This piece carries a small pneumatic gripper on the customer's machine. Take the centre of the mounting face as datum.

Below is a flat plate with four M8 threads at x ±19.5, y ±45.5 mm. Above stands a 55 mm square cylinder barrel. Four M6 x 80 cap screws come up from below at x ±20.5, y ±20.5 and clamp the whole stack. Their thread begins 65 mm above the barrel's foot, and they need 12 mm of it. Nothing may stand proud of the mounting face.

The barrel's foot has holes for 3 mm dowels, 7 mm deep, at (22, 11) and (-22, -11).

With its axis level, the gripper and its 3 kg bar put about 9 N m on the mounting face. Expect oil mist and weld spatter. We need 400 a year.

The M8 pattern is longer than the barrel, so the plate runs out past it on two sides: 55 x 110 mm, with 9.5 mm from hole centre to each end. The M8 heads then sit beside the barrel.

Thickness follows from the M6 screws. Their heads are 6 mm high and sink into 11 mm counterbores 6.2 mm deep, so the mounting face stays flat. At 9 mm thick, 2.8 mm is left under each head, and an 80 mm screw reaches 80 - 2.8 - 65 = 12.2 mm into its thread.

Two reamed holes, 6.25 mm deep, hold the 3 mm dowels by half their length.

It is milled from 6061-T6 flat bar, underside first, and anodised black. A casting would need the same faces and holes machined, so at 400 a year bar is the simpler start.

The part in FreeCAD (millimetres):

```python
"""Base plate."""

import FreeCAD as App
import Part
from FreeCAD import Vector

SQUARE = 55
BASE_T = 9
EDGE, LEAD = 0.4, 0.3  # broken edges, and the lead-in of small holes
CLEAR = {3: 3.4, 4: 4.5, 5: 5.5, 6: 6.6, 8: 9}
PRESS = -0.02
PEG_D = 3
PEG_L = 12
PEG_SEAT = PEG_L / 2  # each is pressed in by half its length
PEG_FLOOR = PEG_SEAT + 0.25  # there its chamfer stops on the step that the reamer leaves 0.5 above the floor
BASE_PEG = (22, 11)  # two place the barrel on the base plate, midway between its bore and its flutes
BASE_L, BASE_R = 110, 8
MOUNT_X, MOUNT_Y, MOUNT_D = 39, 91, 9  # four holes for M8 or 5/16 inch screws
TIE_PITCH, TIE_SINK_D, TIE_SINK = 41, 11, 6.2  # four M6 screws from below
TIES = [(i * TIE_PITCH / 2, j * TIE_PITCH / 2) for i, j in ((1, 1), (-1, 1), (-1, -1), (1, -1))]
MOUNTS = [(i * MOUNT_X / 2, j * MOUNT_Y / 2) for i, j in ((1, 1), (-1, 1), (-1, -1), (1, -1))]
BASE_PEGS = [BASE_PEG, (-BASE_PEG[0], -BASE_PEG[1])]
UP = Vector(0, 0, 1)
DOWN = Vector(0, 0, -1)


def sunk(d, depth, mouth, direction, lead=LEAD):
    """The cutters of a hole with a lead-in, from its mouth along direction."""
    return [
        Part.makeCylinder(d / 2, depth, mouth, direction),
        Part.makeCone(d / 2 + lead, d / 2, lead, mouth, direction),
    ]


def rim(part, z):
    """The outer edges of the flat face at height z."""
    return [e for e in part.Edges if abs(e.CenterOfMass.z - z) < 1e-4]


plate = Part.makeBox(SQUARE, BASE_L, BASE_T, Vector(-SQUARE / 2, -BASE_L / 2, 0))
plate = plate.makeFillet(BASE_R, rim(plate, BASE_T / 2))
plate = plate.makeChamfer(EDGE, rim(plate, 0) + rim(plate, BASE_T))

holes = []
for x, y in MOUNTS:
    holes += sunk(MOUNT_D, BASE_T, Vector(x, y, BASE_T), DOWN, EDGE)
for x, y in BASE_PEGS:
    holes += sunk(PEG_D + PRESS, PEG_FLOOR, Vector(x, y, BASE_T), DOWN)
for x, y in TIES:
    holes += sunk(TIE_SINK_D, TIE_SINK, Vector(x, y, 0), UP)
    holes.append(Part.makeCylinder(CLEAR[6] / 2, BASE_T, Vector(x, y, 0)))

for hole in holes:
    plate = plate.cut(hole)

result = plate.removeSplitter()
Part.show(result)
```
